- The upright inside a service robot's column. It carries the head's yoke, the rails for the covers, and a 12 W fanless computer that it must also cool.
- Datum: the centre of its lower end, which is joined for good to a 6 mm aluminium foot.
- Yoke: two plates, 40.6 mm apart, on three cross sleeves of 9.95 mm diameter. They lie at heights of 459 mm (15 mm behind and 15 mm before centre) and 514 mm (15 mm before).
- Front rail: its back lies 30 mm before centre, with fixings at 264 and 359 mm. A camera bracket has two at 470 mm, 8 mm either side.
- Rear rail: 30 mm behind centre, with fixings at 229, 349 and 437 mm.
- Computer: on the right side, four fixings 36 mm apart across and 110 mm in height, centred at 114 mm.
- Load: 30 N m at the foot in any direction, where the robot tips.
- 2,000 a year.

The neighbours lie flat against or close beside all four sides, so box tube is the natural stock. The rails' backs are 60 mm apart and the yoke plates 40.6 mm. A 60 × 40 mm tube fills the first and leaves 0.3 mm beside each plate, so the plates seat on the sleeves and not on an extruded face.

With 2 mm walls, 30 N m gives 5 to 7.5 MPa at the foot, depending on direction: the most is at a corner, when the tube bends toward it. The wall is set by the screws: it has 3.3 mm pilot holes for 4.2 mm sheet metal screws, which saves inserts or nuts inside a closed tube.

Aluminium 6063-T6 welds to the foot and spreads the computer's heat.

The tube is sawn to 529 mm, 15 mm past the top sleeve's centre. The three 10 mm sleeve holes are reamed in line through both walls, because they set the head's axis. The pilots are drilled in the same jig.

The model, in CadQuery:

```python
"""Spine, drawn where it stands in the robot: x to the right, y forward, z up from the floor.
The brief's datum, the centre of the lower end, lies at (0, 15, 141)."""

import cadquery as cq

DECK_Z = 131
DECK_T = 4
DECK_TOP = DECK_Z + DECK_T
COMPUTER_Z = 255
COMPUTER_HOLES = (110, 36)
SPINE, SPINE_WALL, SPINE_Y, SPINE_TOP = (40, 60), 2, 15, 670
SPINE_FRONT, SPINE_REAR = SPINE_Y + SPINE[1] / 2, SPINE_Y - SPINE[1] / 2
FOOT_T = 6
SPINE_LOW = DECK_TOP + FOOT_T
FRONT_RAIL_SCREWS = (405, 500)
REAR_RAIL_SCREWS = (370, 490, 578)
BRACKET_SCREW_Z = 611
BRACKET_SCREW_X = 8
YOKE_BOLTS = [(0, 600), (30, 600), (30, 655)]
SLEEVE_SEAT = 10


def corners(size, x=0, y=0):
    """The four places of a rectangular hole pattern about x, y."""
    w, h = size if isinstance(size, tuple) else (size, size)
    return [(x + i * w / 2, y + j * h / 2) for i in (-1, 1) for j in (-1, 1)]


def across(y):
    """A sketch plane at y, with x to the right and z up. Its normal points aft."""
    return cq.Workplane("XZ", origin=(0, y, 0))


def pairs(places, pitch):
    return [(x + s * pitch / 2, y) for x, y in places for s in (-1, 1)]


SPINE_PILOT_D = 3.3  # for ST4.2 sheet metal screws, which strip from this wall at 1.4 kN
FRONT_PILOTS = [(0, z) for z in FRONT_RAIL_SCREWS] + pairs([(0, BRACKET_SCREW_Z)], 2 * BRACKET_SCREW_X)
REAR_PILOTS = [(0, z) for z in REAR_RAIL_SCREWS]
SIDE_PILOTS = corners(COMPUTER_HOLES[::-1], SPINE_Y, COMPUTER_Z)

spine = (
    cq.Workplane("XY", origin=(0, SPINE_Y, SPINE_LOW))
    .rect(*SPINE)
    .rect(SPINE[0] - 2 * SPINE_WALL, SPINE[1] - 2 * SPINE_WALL)
    .extrude(SPINE_TOP - SPINE_LOW)
)
for plane, places in (
    (across(SPINE_FRONT), FRONT_PILOTS),
    (across(SPINE_REAR), REAR_PILOTS),
    (cq.Workplane("YZ", origin=(SPINE[0] / 2, 0, 0)), SIDE_PILOTS),
):
    spine = spine.cut(plane.pushPoints(places).circle(SPINE_PILOT_D / 2).extrude(SPINE_WALL, both=True))
spine = spine.cut(
    cq.Workplane("YZ").pushPoints(YOKE_BOLTS).circle(SLEEVE_SEAT / 2).extrude(SPINE[0], both=True)
)

result = spine
```
